A gas filter's packing rests on this part, inside a vertical steel tube. Helium rises through it at 0.62 litres a second, and oil drips back down.

Requirements, from the tube's lower end:
- The tube's bore is 146.4 mm. A counterbore of 149 mm runs 5 mm up from the end, and the part goes against its shoulder from below, permanently fixed.
- A woven screen, 145 mm across, lies on top and holds back the fibres, so openings of a few millimetres are allowed.
- A spring above the packing presses down with 330 N; the packing adds 15 N.
- The total opening must be at least ten times the 50 mm² of the gas ports.
- Clean dry helium with traces of oil.
- 3,000 pieces a year.

The load points away from the shoulder, so the shoulder only sets the height and the fixing carries 345 N. Six short weld stitches do that easily. Weldable DC01 sheet, 1.5 mm thick, suits this and can be pierced and blanked in one die stroke.

The disc is 148.6 mm across: 0.4 mm smaller than the counterbore, with 1.1 mm bearing on the shoulder all round. Below it, 3.5 mm of counterbore is left for the welds.

There are 127 holes of 3 mm, one in the middle and six rings 10 mm apart. They open 898 mm², about 18 times the port. At least 7 mm of metal remains between holes, which is easy on the punches.

Treated as a solid disc supported at its edge, the plate sees about 60 MPa. With 7 mm left in each 10 mm that becomes about 86 MPa, below the 140 MPa at which this steel may yield.

The model, in CadQuery:

```python
"""Perforated plate."""

import math

import cadquery as cq

STEP_D = 149
PLATE_D = STEP_D - 0.4
PLATE_T = 1.5
HOLE_D, HOLE_PITCH, HOLE_RINGS = 3, 10, 6


def perforations():
    points = [(0, 0)]
    for k in range(1, HOLE_RINGS + 1):
        for i in range(6 * k):
            a = 2 * math.pi * i / (6 * k)
            points.append((k * HOLE_PITCH * math.cos(a), k * HOLE_PITCH * math.sin(a)))
    return points


d = PLATE_D
holes = perforations()

plate = (
    cq.Workplane("XY")
    .circle(d / 2)
    .pushPoints(holes)
    .circle(HOLE_D / 2)
    .extrude(PLATE_T)
)

result = plate
```
